- In a robot's forearm a 3 mm lead runs to the turning hand and rolls as a loop when the hand turns by ±80°. This part holds the loop's fixed end.
- Datum: the hand's turning axis and the face of a fixed plate, 60 mm across, to which this part is attached on the servo's side.
- The servo passes through: 25 wide, reaching 10 one way and 35 the other (its tail).
- Four hexagonal spacers, 7 across flats, stand on a 52 mm circle at 45° to the tail.
- The lead lies at 35.5 mm radius. It is to be gripped 7.5 mm from the plate, 80° from the tail: to one side in left arms, to the other in right arms. From there it passes the plate's edge and bends away from the tail, at 10 mm radius.
- Outside, a sleeve of 40 mm inner radius turns.
- Pull on the lead: a few newtons. Two a robot, 200 a year.

If the lead could slide, each turn of the hand would drag it along and wear it, so it needs a grip right beside the loop. The ring is 1.8 mm thick and 38.5 mm in radius, which leaves 1.5 mm to the turning sleeve.

A 38 mm hole clears the servo's nose, and a 26 mm gap lets its tail out, so the ring is really a C. The spacers pass through 8.6 mm holes, a little over their 8.1 mm across corners, and locate it while the glue sets.

Each clip stands on a short post. The lead snaps from outside through a 2.4 mm mouth into a 3 mm seat, and a notch in the rim beside it lets the lead curve through. But the seat is as wide as the lead: alone, it would keep the lead in without squeezing it, and a pull of a few newtons could slide it through. So the lead is also bonded into the seat with a drop of flexible glue. They touch over about 20 mm², which at 0.5 N/mm² holds 10 N. The drop goes into the seat just before the lead is snapped in, and sets before the hand is turned. To change a lead, the glue has to be cut.

There are two clips, one for each arm, so a single part covers both. PA12 powder prints the small overhanging clips without supports, and is tough enough for them to spring.

The part in build123d (millimetres):

```python
"""Lead ring. Lies on the servo's side of the forearm's twist plate, round the spacers. It has a clip for the left arm and one for the right."""

import math
from build123d import *

BRACKET = 2.5
MEDIUM = (10, 35, 12.5, 35)
TWIST_D = 60
TWIST_PCD = 52
X = Vector(1, 0, 0)
Z = Vector(0, 0, 1)
BOTH = (1, -1)
UNDER = (Align.CENTER, Align.CENTER, Align.MAX)


def ring_of(diameter, count=4, start=45):
    return [(diameter / 2 * math.cos(a), diameter / 2 * math.sin(a)) for a in (math.radians(start + 360 * k / count) for k in range(count))]


def rod(start, way, diameter, length):
    return Solid.make_cylinder(diameter / 2, length, Plane(origin=start, z_dir=way))


def block(x, y, z):
    """A box between pairs of coordinates."""
    return Solid.make_box(abs(x[1] - x[0]), abs(y[1] - y[0]), abs(z[1] - z[0]), Plane(origin=(min(x), min(y), min(z))))


def cut(*solids):
    add(list(solids), mode=Mode.SUBTRACT)


def holes(face, points, diameter, depth):
    """Holes into the plane face, against its normal."""
    cut(*[rod(face.from_local_coords((*p, 0)), -face.z_dir, diameter, depth) for p in points])


def lead_clip(plane, diameter, length=10):
    """A seat along the plane's normal for a lead, which snaps in through a narrower mouth from +x."""
    cut(plane * rod((0, 0, -length / 2), Z, diameter, length), plane * block((0, 2 * diameter), (-0.4 * diameter, 0.4 * diameter), (-length / 2, length / 2)))


def level(z, up=1):
    return Plane(origin=(0, 0, z), x_dir=X, z_dir=up * Z)


LOOP_D = 3
LOOP_R = 35.5
LOOP_H = 20
LOOP_START = -10
LOOP_ROOM_R = (TWIST_D / 2 + 0.8, 39)
LOOP_WALL = 1.8


def on_loop(angle, z=0):
    """A plane on the line of the hand's lead, with x outward."""
    out = X.rotate(Axis.Z, angle)
    return Plane(origin=out * LOOP_R + Z * z, x_dir=out, z_dir=Z)


def loop_slot(angle, span, low, high):
    """Where the lead curves through the ring."""
    return on_loop(angle) * block((-2.9, 6), span, (low, high))


clip = LOOP_H / 2 - BRACKET
with BuildPart() as part:
    Cylinder(LOOP_ROOM_R[1] - 0.5, LOOP_WALL, align=UNDER)
    Cylinder(19, LOOP_WALL, align=UNDER, mode=Mode.SUBTRACT)
    cut(block((0, 99), (-MEDIUM[2] - 0.5, MEDIUM[2] + 0.5), (-9, 0)))
    holes(level(0), ring_of(TWIST_PCD), 8.6, LOOP_WALL)
    for side in BOTH:
        angle = side * (90 + LOOP_START)
        add([on_loop(angle) * block((-7, -2.9), (-3.2, 3.2), (0, -clip)), on_loop(angle) * block((-7, 2.4), (-3.2, 3.2), (1.5 - clip, -1.5 - clip))])
        lead_clip(on_loop(angle, -clip), LOOP_D, 4)  # the lead is bonded in with flexible glue, as the seat doesn't squeeze it
        cut(loop_slot(angle, (-side * 2, side * 9), -LOOP_WALL, 0))

result = part.part
```
